- A fingertip pushes this part up or down to move the candle in a candle holder.
- All distances are from the axis of the holder's upright tube, which is 24 mm outside with a 0.8 mm wall.
- It reaches through an upright slot, 4 mm wide with round ends. The slot's ends stop it, and it must slide freely between them.
- Inside, it screws into a bush on the slider. The bush has a 3.9 mm bore from 10.1 mm down to a flat seat at 5.8 mm, then an M3 x 0.5 thread, open at its inner end at 0.1 mm.
- It is tightened by hand, must never clamp the tube, and comes out for cleaning.
- Worst load: a 100 N upward shove by a thumb at the upper stop.
- It is the most handled part, in plain sight. Make 20,000 a year.

Everything here is round, so the knob is turned from free-cutting brass C360 rod in one chucking and parted off at the ball.

The shank is 3.8 mm thick, which leaves 0.2 mm of play in the slot and 0.1 mm in the bush. It is 6.5 mm long from collar to shoulder. With the shoulder tight on its seat at 5.8 mm, the collar's back is at 12.3 mm, 0.3 mm clear of the tube. So tightening never clamps the slide.

The ball, 8.8 mm across, has its centre 21.5 mm from the axis. In a 100 N shove the tube's outside is 9.5 mm from there, so the shank sees 950 N·mm, or 176 MPa, which this brass bears. The shoulder's joint in the bush, with the 2.3 mm thread relief behind it, is to be tested.

The M3 thread is 4.5 mm long, 1.5 diameters, behind a 1 mm relief that lets the shoulder seat squarely. A cove of 2.5 mm radius narrows the neck to 5 mm and gives the fingertip an edge to push on.

The part in CadQuery (millimetres):

```python
"""Knob, along Z from the back of its collar, which stands 12.3 mm from the tube's axis; +Z points outward, to the ball."""

from math import acos, atan2, cos, sin, sqrt
import cadquery as cq

BALL_D, BALL_AT = 8.8, 9.2
WAIST_D, COVE_R = 5, 2.5  # behind the ball
COLLAR_D = 9.6
COLLAR_T = 1
SHANK_D, SHANK_L = 3.8, 6.5  # runs in the slot and seats in the bush
THREAD_D = 3
THREAD_L = 5.5
RELIEF_D = 2.3
RELIEF_L = 1
COVE_AT = cq.Vector(WAIST_D / 2 + COVE_R, BALL_AT - sqrt((BALL_D / 2 + COVE_R) ** 2 - (WAIST_D / 2 + COVE_R) ** 2))


def knob_outline():
    """Half section of the knob, radius and height: shank, collar, cove and ball."""
    tip, chamfer_l = -SHANK_L - THREAD_L, (THREAD_D - RELIEF_D) / 2
    blend = COVE_AT + (cq.Vector(0, BALL_AT) - COVE_AT).normalized() * COVE_R
    # the flare runs from the collar's rim to its tangent point on the cove
    rim = cq.Vector(COLLAR_D / 2, COLLAR_T) - COVE_AT
    angle = atan2(rim.y, rim.x) - acos(COVE_R / rim.Length)
    flare = COVE_AT + cq.Vector(cos(angle), sin(angle)) * COVE_R
    return (
        cq.Workplane("XZ")
        .moveTo(0, tip)
        .lineTo(RELIEF_D / 2, tip)
        .lineTo(THREAD_D / 2, tip + chamfer_l)
        .lineTo(THREAD_D / 2, -SHANK_L - RELIEF_L)
        .lineTo(RELIEF_D / 2, -SHANK_L - RELIEF_L)
        .lineTo(RELIEF_D / 2, -SHANK_L)
        .lineTo(SHANK_D / 2, -SHANK_L)
        .lineTo(SHANK_D / 2, 0)
        .lineTo(COLLAR_D / 2, 0)
        .lineTo(COLLAR_D / 2, COLLAR_T)
        .lineTo(flare.x, flare.y)
        .threePointArc((WAIST_D / 2, COVE_AT.y), (blend.x, blend.y))
        .threePointArc((BALL_D / 2, BALL_AT), (0, BALL_AT + BALL_D / 2))
        .close()
    )


result = knob_outline().revolve(360, (0, 0, 0), (0, 1, 0))
```
